Needed each year: 100,000 small gears that turn a toy's 2 mm steel axle, knurled at the seat, from a crown gear lying flat above it. Seen from the point where the crown's axis meets the axle, the crown has 24 teeth of module 0.6 between radii of 6.9 and 8.3 mm, its pitch plane is 5.4 mm and its disc 6.2 mm above the axle, and the fixed drive wheel's hub begins 10.2 mm along the axle. The axle should turn 4/3 times as fast as the crown, which delivers 75 mN m if a child holds everything still.

The speed step fixes the count: 24 / (4/3) = 18 teeth. At module 0.6 their pitch radius is 5.4 mm, just the height of the crown's pitch plane, and the tips at 6 mm clear its disc by 0.2 mm.

The teeth run from 6.4 to 9 mm along the axle and so overlap the crown's on both sides. Small errors in axial position then do not shorten the contact. At stall the axle takes 75 x 18 / 24 = 56 mN m, or 10.4 N at the teeth. On 1.4 mm of contact that is 10.4 / (1.4 x 0.6 x 0.31) = 40 MPa: high, but within reach of acetal for short moments. Acetal also runs with little grease. The gear is injection moulded.

A 5 mm hub continues to 10.2 mm, where it meets the wheel's hub. It sets the spacing and makes the gear 3.8 mm long. Less a lead-in of 0.3 mm at each end, that leaves a press fit of 3.2 mm, in a bore of 1.92 mm.

The part in FreeCAD (millimetres):

```python
"""Axle pinion. z runs outward along the axle, and z = 0 lies 6.4 mm from the crown's axis."""

import math
import FreeCAD as App
import Part
from FreeCAD import Vector

WHEEL_X = 13
HUB_D = 5
PRESS_D = 1.92
WHEEL_HUB = (2.8, 3.4)
BACKLASH = 0.14
CROWN_MODULE = 0.6
AXLE_TEETH = 18
AXLE_PINION_X = (6.4, 9)


def gear_outline(module, teeth):
    """Involute teeth of 20 degrees, the first one on +x."""
    angle, pitch = math.radians(20), module * teeth / 2
    base, root, tip = pitch * math.cos(angle), pitch - 1.25 * module, pitch + module
    mid = base + 0.4 * (tip - base)
    thickness = module * math.pi / 2 - BACKLASH / 2

    def involute(a):
        return math.tan(a) - a

    def half(r):
        return thickness / (2 * pitch) + involute(angle) - involute(math.acos(min(base / r, 1)))

    def at(k, r, s):
        a = 2 * math.pi * k / teeth + s * half(r)
        return Vector(r * math.cos(a), r * math.sin(a), 0)

    edges = []
    for k in range(teeth):
        following = (k + 1) % teeth
        edges += [
            Part.LineSegment(at(k, root, -1), at(k, base, -1)).toShape(),
            Part.Arc(at(k, base, -1), at(k, mid, -1), at(k, tip, -1)).toShape(),
            Part.LineSegment(at(k, tip, -1), at(k, tip, 1)).toShape(),
            Part.Arc(at(k, tip, 1), at(k, mid, 1), at(k, base, 1)).toShape(),
            Part.LineSegment(at(k, base, 1), at(k, root, 1)).toShape(),
            Part.LineSegment(at(k, root, 1), at(following, root, -1)).toShape(),
        ]
    return Part.Face(Part.Wire(edges))


def bore(d, z0, z1):
    """A gear's or wheel's bore, with a lead-in at each end."""
    profile = [(0, z0), (d / 2 + 0.2, z0), (d / 2, z0 + 0.3), (d / 2, z1 - 0.3), (d / 2 + 0.2, z1), (0, z1), (0, z0)]
    wire = Part.makePolygon([Vector(0, r, z) for r, z in profile])
    return Part.Face(wire).revolve(Vector(0, 0, 0), Vector(0, 0, 1), 360)


face, length = AXLE_PINION_X[1] - AXLE_PINION_X[0], WHEEL_X - WHEEL_HUB[0] - AXLE_PINION_X[0]
pinion = gear_outline(CROWN_MODULE, AXLE_TEETH).extrude(Vector(0, 0, face))
pinion = pinion.fuse(Part.makeCylinder(HUB_D / 2, length)).removeSplitter()
pinion = pinion.cut(bore(PRESS_D, 0, length))

result = pinion
Part.show(result)
```
